- Carries the drive that lowers a calibration weight inside a balance: gear motor, lifter and hold-down spring.
- Datum: two bosses of the base, top at z 0, with M3 threads at (−23, −33) and (23, 0); y runs toward the weight.
- Lifter: 27.6 mm wide, turns on a 4 mm pin along x at y −33, z 41.
- Motor: outside on the left, shaft along x at y −2, z 35.5; 4 mm boss, two M1.6 screws 9 mm apart, driven from the right.
- Spring plate: lies at z 52.3, with two M2 screws at (±6, −2).
- Room: under a cover at z 55, x −49 to 34.5, y from −43; the weight's edge comes to y 9.
- Loads: 11 N down on the cam, 6 N up on the pin, 4 N up from the spring.
- 20,000 a year.

Pin, motor and spring together decide how high the weight is parked and how hard it is clamped. I put all three on one piece, so that one tool sets their places relative to each other.

The loads are small, so 1 mm galvanised sheet is enough, pierced and bent in a progressive tool. The section is a hat: two cheeks 30 mm apart outside, a top, and feet turned outward to x ±28. Inside it measures 28 mm, which gives the lifter 0.2 mm on each side.

Each cheek has a 4.1 mm hole for the pin. The left one also takes the motor's boss and screws. Those screws go in from the inside, so the right cheek has two 5 mm holes in line for the driver.

The sheet is too thin for an M2 thread, so the top's two holes are drawn down into collars, 1.8 mm deep in all. The bracket ends at y 7, 2 mm short of the weight.

The part in CadQuery (millimetres):

```python
"""Bracket. Its feet stand on the bosses at z 24 here, which is z 0 in the brief; x and y are the same."""

import cadquery as cq

SIDES = (-1, 1)
CUP_Z = 68.5
WEIGHT_LIFT = 2
WEIGHT_Z = CUP_Z + WEIGHT_LIFT
SHEET = 1
LIFTER_PIVOT = (-33, 65)
CAM_D = 18
CAM_THROW = 1
CAM_Y = -2
CAM_Z = WEIGHT_Z - SHEET - CAM_D / 2 - CAM_THROW
BRACKET_W, BRACKET_YS, BRACKET_ZS, BRACKET_FOOT, BRACKET_HOLE = 30, (-40, 7), (24, 76.3), 28, 3.2
BRACKET_SCREWS, SPRING_SCREWS = [(-23, -33), (23, 0)], [(-6, -2), (6, -2)]
MOTOR_SCREWS = 9
PIN_D = 4

CHEEK_HOLES = {-1: [(*LIFTER_PIVOT, PIN_D + 0.1), (CAM_Y, CAM_Z, 4.2), *[(CAM_Y + s * MOTOR_SCREWS / 2, CAM_Z, 1.8) for s in SIDES]],
               1: [(*LIFTER_PIVOT, PIN_D + 0.1), *[(CAM_Y + s * MOTOR_SCREWS / 2, CAM_Z, 5) for s in SIDES]]}
COLLAR_H, SPRING_THREAD = 0.8, 2

x = (BRACKET_W - SHEET) / 2
outer, inner = BRACKET_W / 2, BRACKET_W / 2 - SHEET
low, top = BRACKET_ZS
r_in, r_out = SHEET, 2 * SHEET  # the two radii of each bend

bracket = (
    cq.Workplane("XZ", origin=(0, BRACKET_YS[1], 0))
    # the underside of the sheet, from the left foot to the right one
    .moveTo(-BRACKET_FOOT, low)
    .lineTo(-inner - r_out, low)
    .tangentArcPoint((r_out, r_out))
    .lineTo(-inner, top - SHEET - r_in)
    .tangentArcPoint((r_in, r_in))
    .lineTo(inner - r_in, top - SHEET)
    .tangentArcPoint((r_in, -r_in))
    .lineTo(inner, low + r_out)
    .tangentArcPoint((r_out, -r_out))
    .lineTo(BRACKET_FOOT, low)
    # and back over the top
    .lineTo(BRACKET_FOOT, low + SHEET)
    .lineTo(outer + r_in, low + SHEET)
    .tangentArcPoint((-r_in, r_in))
    .lineTo(outer, top - r_out)
    .tangentArcPoint((-r_out, r_out))
    .lineTo(-outer + r_out, top)
    .tangentArcPoint((-r_out, -r_out))
    .lineTo(-outer, low + SHEET + r_in)
    .tangentArcPoint((-r_in, -r_in))
    .lineTo(-BRACKET_FOOT, low + SHEET)
    .close()
    .extrude(BRACKET_YS[1] - BRACKET_YS[0])
)

for s, holes in CHEEK_HOLES.items():
    for y, z, d in holes:
        bracket = bracket.cut(
            cq.Workplane("YZ", origin=(s * x, y, z)).circle(d / 2).extrude(SHEET, both=True)
        )

above = cq.Workplane("XY", origin=(0, 0, top))
collars = (
    above.pushPoints(SPRING_SCREWS)
    .circle((SPRING_THREAD + SHEET) / 2)
    .extrude(-(SHEET + COLLAR_H))
)
bracket = bracket.union(collars)
bracket = bracket.copyWorkplane(above).pushPoints(BRACKET_SCREWS).hole(BRACKET_HOLE)
bracket = bracket.copyWorkplane(above).pushPoints(SPRING_SCREWS).hole(SPRING_THREAD)

result = bracket
```
